The outboard wheel carrier of a mower's right track stands parallel to a welded inner plate, 70 mm away, and closes the space above the wheels; 300 a year, in mud and clippings. Forward and up from the sprocket's axis, it holds an M10 axle at 50, −98, M12 axles at 220, 445 and 670, all at −82, and an M12 idler axle at 797, 2 that slides 35 back and 12 forward. The idler is held by a push screw in a lug welded to the outer face at 741, 2; the screw's line is 10 mm off that face and carries up to 1,470 N. The sprocket, 95.5 mm in radius at its tooth tips, must come off sideways past this part.

An angle section does both jobs: a web for the axles, and a flange that reaches across the 70 mm to the inner plate. It is one piece of 4 mm S235, laser-cut and folded once with a 5 mm inside radius.

The push screw acts 12 mm from the middle of the sheet, which gives 1,470 × 12 = 17.6 N·m. Just behind the lug the web is at least 62 mm high, so the stress is 17,600 / 165 = 107 MPa, of 235.

The tail slopes under the sprocket and clears its teeth by 2 mm, so once the rear wheel, which straddles the teeth, is out, the sprocket slides off without removing the beam. That leaves 7 mm of steel above the rear axle's hole.

Windows of 130 × 56 mm let grass out between the wheels. The flange has a slot of 120 × 28 mm.

The model, in build123d:

```python
"""Right beam. Its outboard face is x = 0; y is forward and z up from the ground, with the sprocket's axis at y = -20, z = 170. Its tail passes under the sprocket's teeth, so that the sprocket comes off sideways."""

from math import atan2, cos, degrees, radians, sin, tan, tau
from build123d import *

SIDES = (-1, 1)  # left, right
CLEAR = {3: 3.4, 4: 4.5, 5: 5.5, 6: 6.6, 8: 9, 10: 11, 12: 13}  # clearance holes
LINK = 60
BELT_T = 20
CORD = 8
TREAD_H = 13
TEETH = 10
SPROCKET_Y = -20
SPROCKET_Z = 170
TOOTH_H = 8
SPROCKET_R = TEETH * LINK / tau - CORD
ROAD_R, ROAD_Y = 55, (200, 425, 650)
ROAD_Z = ROAD_R + BELT_T + TREAD_H
IDLER_Y = 777
IDLER_Z = 172
IDLER_BACK, IDLER_FORWARD = 35, 12  # slid back, it leaves 64 of slack to lift the track's horns over it
REAR_WHEEL_R = 39
REAR_WHEEL_Y = 30
REAR_WHEEL_Z = REAR_WHEEL_R + BELT_T + TREAD_H
BEAM_GAP = 70
BEAM_T = 4
BEAM_R = 5
BEAM_TOP = 205
BEAM_LOW = 64
BEAM_TAIL_LOW = 52
BEAM_WEB, NOSE_R, WINDOW_PITCH = (134, 640), 22, 180
TENSION_Y = IDLER_Y - 56


def bearing_of(a, b):
    return degrees(atan2(b[1] - a[1], b[0] - a[0]))


def polar(centre, r, angle):
    return (centre[0] + r * cos(radians(angle)), centre[1] + r * sin(radians(angle)))


def pair(centre, pitch, way=0):
    return [polar(centre, s * pitch / 2, way) for s in SIDES]


def rounded(corners, closed=True):
    """Edges through corners (x, y) or (x, y, radius)."""
    points, spans = [Vector(*c[:2]) for c in corners], []
    for k, (p, c) in enumerate(zip(points, corners)):
        if len(c) < 3 or not c[2]:
            spans.append([p])
            continue
        u, v = (points[k - 1] - p).normalized(), (points[(k + 1) % len(points)] - p).normalized()
        half = radians(u.get_angle(v)) / 2
        spans.append([p + u * c[2] / tan(half), p + (u + v).normalized() * c[2] * (1 / sin(half) - 1), p + v * c[2] / tan(half)])
    edges = []
    for k, span in enumerate(spans):
        if (k or closed) and (span[0] - spans[k - 1][-1]).length > 1e-6:
            edges.append(Edge.make_line(spans[k - 1][-1], span[0]))
        if len(span) == 3:
            edges.append(Edge.make_three_point_arc(*span))
    return edges


def outline(*corners):
    area = sum(a[0] * b[1] - a[1] * b[0] for a, b in zip(corners, corners[1:] + corners[:1]))
    return Face(Wire(rounded(corners if area > 0 else corners[::-1])))


def folded(line, t, r):
    """The section of a sheet of thickness t that lies left of the line, with inside radius r at each fold."""
    ways = [bearing_of(a, b) for a, b in zip(line, line[1:])]
    near, far = [line[0]], [polar(line[0], t, ways[0] + 90)]
    for p, a, b in zip(line[1:], ways, ways[1:]):
        turn = (b - a + 180) % 360 - 180
        near.append((*p, r + t * (turn > 0)))
        far.append((*polar(p, t / cos(radians(turn / 2)), a + 90 + turn / 2), r + t * (turn < 0)))
    return outline(*near, line[-1], polar(line[-1], t, ways[-1] + 90), *far[::-1])


CUT = Mode.SUBTRACT


def beam_side(*rear):
    """The outline of a beam's side ahead of the given corners, with its axle holes and tension slot."""
    nose = IDLER_Y + IDLER_FORWARD + NOSE_R
    with BuildSketch() as side:
        add(outline(*rear, (REAR_WHEEL_Y - 17, BEAM_TAIL_LOW, 14), (ROAD_Y[0], BEAM_LOW), (ROAD_Y[-1] + 22, BEAM_LOW, 20), (TENSION_Y + 8, IDLER_Z - NOSE_R, 30),
                    (nose, IDLER_Z - NOSE_R, NOSE_R - 2), (nose, IDLER_Z + NOSE_R, NOSE_R - 2), (BEAM_WEB[1], IDLER_Z + NOSE_R), (BEAM_WEB[1], BEAM_TOP)))
        with Locations(*[(y, ROAD_Z) for y in ROAD_Y]):
            Circle(CLEAR[12] / 2, mode=CUT)
        with Locations((REAR_WHEEL_Y, REAR_WHEEL_Z)):
            Circle(CLEAR[10] / 2, mode=CUT)
        with Locations((IDLER_Y + (IDLER_FORWARD - IDLER_BACK) / 2, IDLER_Z)):
            SlotCenterToCenter(IDLER_FORWARD + IDLER_BACK, CLEAR[12], mode=CUT)
        with Locations(*pair((ROAD_Y[1], ROAD_Z + 42), WINDOW_PITCH)):  # grass falls out through these
            SlotOverall(130, 56, mode=CUT)
    return side.sketch


way = bearing_of((SPROCKET_Y, SPROCKET_Z), (REAR_WHEEL_Y, REAR_WHEEL_Z))
nearest = polar((SPROCKET_Y, SPROCKET_Z), SPROCKET_R + TOOTH_H + 2, way)
root = polar(nearest, (BEAM_WEB[0] - nearest[0]) / cos(radians(way + 90)), way + 90)
with BuildPart() as beam:
    with BuildSketch(Plane.XZ):
        add(folded([(0, 0), (0, BEAM_TOP), (-BEAM_T - BEAM_GAP, BEAM_TOP)], BEAM_T, BEAM_R))
    extrude(amount=-2 * IDLER_Y)
    extrude(Plane.YZ * beam_side((BEAM_WEB[0], BEAM_TOP), (*root, 40), (*polar(nearest, -18, way + 90), 8)), 2 * BEAM_GAP, both=True, mode=Mode.INTERSECT)
    with BuildSketch(Plane.XY.offset(BEAM_TOP)):
        with Locations((-BEAM_T - BEAM_GAP / 2, ROAD_Y[1])):
            SlotOverall(120, 28, rotation=90)
    extrude(amount=-BEAM_T, mode=CUT)

result = beam.part
```
